Inside a reducer, this part takes the torque of a bevel wheel and drives a larger gear 5:1, at 1,500 rpm in oil and in both directions, with about 25 N m at peaks. Along its axis from the case's mid-plane, taper bearings with 15 mm bores and 11 mm wide inner rings start at x = -22 and 22 and run outward; the bevel wheel, with a 16 mm bore and a keyway for a 5 x 5 x 12 key, sits from 7 to 22. The driven gear lies on 56 mm centres from x = -17 to 5 and has 60 left-handed teeth of normal module 1.5, 20° pressure angle, 15.36° helix and a profile shift of -0.5. The yearly need is 2,500.

Sixty teeth at 5:1 ask for 12 here. Their root circle is only 16.4 mm, which leaves no wall for a bore over a 15 mm shaft, so teeth and shaft are one piece.

Twelve teeth would be undercut, and a profile shift of +0.5 prevents that and thickens their roots. It also makes the tips pointed. A full addendum would leave a land of 0.4 mm, where case-hardened teeth want about 0.4 module, or 0.6 mm, lest their tips chip; cutting it back to 0.85 module leaves about 0.8 mm. The edge still hardens right through, as the cases of both flanks meet there, but a tough core begins about 0.4 mm below it.

The teeth run from x = -22 to 7, past the wheel on both sides. They end as the stops for one bearing and for the bevel wheel. That wheel's seat is ground 0.024 mm over its bore for a press fit, and the key backs it up. The bearing seats are 15.01 mm and end flush with the inner rings at ±33.

The shaft is turned and hobbed from 16MnCr5 and case-hardened 0.4 mm deep. Only the seats are ground.

The model, in build123d:

```python
"""Pinion shaft. Its axis is z here, which is x in the case; z = 0 lies in the case's mid-plane."""

import math
from build123d import *

LEAD = 0.5  # lead-in chamfer of shaft ends and bores
SEAT = 0.01
BEVEL_PRESS = 0.024
KEYWAYS = {5: (5, 3, 2.3), 6: (6, 3.5, 2.8), 8: (7, 4, 3.3), 10: (8, 5, 3.3)}  # DIN 6885, by width: height, depth in shaft, depth in hub
MIDDLE_BEARING = (15, 35, 11.75)
CENTRES = 56  # output to intermediate shaft
BEARING_X = 22
PRESSURE = 20
CROWN_FRONT = 7
CROWN_BORE = 16
CROWN_KEY = (5, 12)
HELICAL_M, HELICAL_TEETH, HELICAL_SHIFT, HELICAL_PLAY = 1.5, (12, 60), 0.5, 0.08
HELICAL_ADDENDUM = (0.85, 1)  # in modules: the pinion's tips are cut back to a land of half a module, as thinner ones could chip once hardened
HELIX = math.degrees(math.acos(HELICAL_M * sum(HELICAL_TEETH) / 2 / CENTRES))
PINION_SHAFT_END = 33


def polar(r, angle):
    return r * math.cos(math.radians(angle)), r * math.sin(math.radians(angle))


def outline(points, plane=Plane.XY, radius=0):
    """A closed outline on a plane, with its corners rounded to radius."""
    if sum(a[0] * b[1] - b[0] * a[1] for a, b in zip(points, points[1:] + points[:1])) < 0:
        points = points[::-1]
    with BuildSketch(plane) as sketch:
        Polygon(*points, align=None)
        if radius:
            fillet(sketch.vertices(), radius)
    return sketch.sketch


def stepped(start, steps, lead=LEAD):
    """Radius and z along a shaft of (diameter, end) steps, with a chamfer on each outside corner."""
    points = []
    for k, (d, end) in enumerate(steps):
        before, after = (steps[j][0] if 0 <= j < len(steps) else 0 for j in (k - 1, k + 1))
        first, last = (min(lead, (d - other) / 2) for other in (before, after))
        points += [(d / 2 - first, start), (d / 2, start + first)] if first > 0 else [(d / 2, start)]
        points += [(d / 2, end - last), (d / 2 - last, end)] if last > 0 else [(d / 2, end)]
        start = end
    return [p for p, q in zip(points, points[1:] + [None]) if q is None or math.dist(p, q) > 1e-6]


def half_section(outside, inside=None):
    """The section to revolve about z, between two lines that both run toward +z."""
    return outline(outside + (inside or [(0, outside[0][1]), (0, outside[-1][1])])[::-1], Plane.XZ)


def keyseat(d, key, z, side=1):
    """The floor of a DIN 6885 keyseat in a shaft of diameter d, on its +x or -x side."""
    with BuildSketch(Plane((side * (d / 2 - KEYWAYS[key[0]][1]), 0, z), x_dir=(0, 0, 1), z_dir=(side, 0, 0))) as sketch:
        SlotOverall(key[1], key[0])
    return sketch.sketch


def involute(angle):
    return math.tan(angle) - angle


def helical_diameter(k, modules=0):
    """Diameter of the pinion (0) or wheel (1), so many modules above the middle of its shifted teeth."""
    return HELICAL_M * (HELICAL_TEETH[k] / math.cos(math.radians(HELIX)) + 2 * (HELICAL_SHIFT * (1 - 2 * k) + modules))


def helical_teeth(k, start, end):
    """The toothed body of the right-handed pinion (0) or the left-handed wheel (1); a tooth points to +x at start."""
    teeth, shift, helix = HELICAL_TEETH[k], HELICAL_SHIFT * (1 - 2 * k), math.radians(HELIX)
    pressure = math.atan(math.tan(math.radians(PRESSURE)) / math.cos(helix))
    pitch, root, tip = HELICAL_M * teeth / math.cos(helix) / 2, helical_diameter(k, -1.25) / 2, helical_diameter(k, HELICAL_ADDENDUM[k]) / 2
    base = pitch * math.cos(pressure)
    half = (math.pi / 2 + 2 * shift * math.tan(math.radians(PRESSURE))) / teeth - HELICAL_PLAY / 2 / pitch + involute(pressure)
    low = max(base, root + 0.3 * HELICAL_M)
    flank = [(r, math.degrees(half - involute(math.acos(base / r)))) for r in (low + (tip - low) * (j / 5) ** 1.5 for j in range(6))]
    step = 360 / teeth
    with BuildSketch(Plane.XY.offset(start)) as section:
        with BuildLine():
            for a in (step * j for j in range(teeth)):
                Spline(*[polar(r, a - w) for r, w in flank])
                ThreePointArc(polar(tip, a - flank[-1][1]), polar(tip, a), polar(tip, a + flank[-1][1]))
                Spline(*[polar(r, a + w) for r, w in flank[::-1]])
                ThreePointArc(polar(low, a + flank[0][1]), polar(root, a + step / 2), polar(low, a + step - flank[0][1]))
        make_face()
    return Solid.extrude_linear_with_rotation(section.sketch.face(), (0, 0, start), (0, 0, end - start), helical_twist(k, end - start))


def helical_twist(k, length):
    return (1 - 2 * k) * math.degrees(2 * length * math.sin(math.radians(HELIX)) / (HELICAL_M * HELICAL_TEETH[k]))


PINION_SHAFT_STEPS = [(MIDDLE_BEARING[0] + SEAT, -BEARING_X), (helical_diameter(0, HELICAL_ADDENDUM[0]), CROWN_FRONT), (CROWN_BORE + BEVEL_PRESS, BEARING_X - 0.2), (MIDDLE_BEARING[0] + SEAT, PINION_SHAFT_END)]
CROWN_KEY_Z = (CROWN_FRONT + BEARING_X) / 2

with BuildPart() as shaft:
    add(helical_teeth(0, -BEARING_X, CROWN_FRONT))
    revolve(half_section(stepped(-PINION_SHAFT_END, [PINION_SHAFT_STEPS[0], (CROWN_BORE, CROWN_FRONT), *PINION_SHAFT_STEPS[2:]])), Axis.Z)
    extrude(keyseat(CROWN_BORE, CROWN_KEY, CROWN_KEY_Z), CROWN_BORE, mode=Mode.SUBTRACT)

result = shaft.part
```
